- This pin ties a pulling wire to its winch drum, in a powered leg brace with two winches.
- Datum: the underside of the drum's flange, at a point 16 mm from the drum's axis.
- Flange: 7075 aluminium, 5 mm thick, with a 3.5 mm through hole at the datum. A gear wheel lies flat on its upper side.
- Wire: 1.5 mm braided fibre with a spliced eye, which lies under the flange and must not slip off or be cut.
- Room under the flange: 3.1 mm deep, between the wound wire at 12.5 mm and the housing at 20 mm from the drum's axis.
- Pull: 720 N sideways, if the dead turns on the drum hold nothing.
- Housing with 10 mm vents in its lid, greased gears. Quantity: two a year.

There are only 3.1 mm under the flange, too little for a screw head and an eye, so the pin is pressed in from below. It is turned from bar.

The neck is 4.2 mm thick and 1.8 long, which gives the 1.5 mm wire 0.3 of play. A head of 6 × 0.8 mm keeps the eye on. Together they take 2.6 mm of the depth, and the head fits between wound wire and housing.

The shank is 3.52 mm, a light press in the hole. As the neck is thicker, it forms a shoulder that sets the depth. The shank is 4.8 mm long and stays below the flange's upper face, clear of the wheel.

With the pull in the middle of the neck, the shank bends with 720 × 0.9 / 4.28 mm³ = 151 MPa; 7075 yields at about 500. Tumbling rounds the edges, so that none cuts the fibre.

CAD program (FreeCAD, mm):

```python
"""Eye pin. z = 0 under the drum's flange, into which it is pressed. The wire's eye lies round its neck, and the head keeps it on."""

import FreeCAD as App
import Part
from FreeCAD import Vector

EDGE = 0.5  # lead-in chamfers
DRUM_FLANGE = 5
EYE_HOLE = 3.5
EYE_PRESS = 0.02
EYE_SHANK = DRUM_FLANGE - 0.2
EYE_NECK_D, EYE_NECK, EYE_HEAD_D, EYE_HEAD = 4.2, 1.8, 6, 0.8


def turned(points):
    """A solid of revolution about z from (diameter, z) corners."""
    corners = [Vector(d / 2, 0, z) for d, z in points]
    profile = Part.Face(Part.makePolygon(corners + corners[:1]))
    return profile.revolve(Vector(0, 0, 0), Vector(0, 0, 1), 360)


def eye_pin_outside():
    """Diameter and z from its tip to its head."""
    shank = EYE_HOLE + EYE_PRESS
    return [(shank - 0.6, EYE_SHANK), (shank, EYE_SHANK - EDGE), (shank, 0), (EYE_NECK_D, 0), (EYE_NECK_D, -EYE_NECK), (EYE_HEAD_D, -EYE_NECK), (EYE_HEAD_D, -EYE_NECK - EYE_HEAD)]


result = turned([(0, EYE_SHANK), *eye_pin_outside(), (0, -EYE_NECK - EYE_HEAD)])
Part.show(result)
```
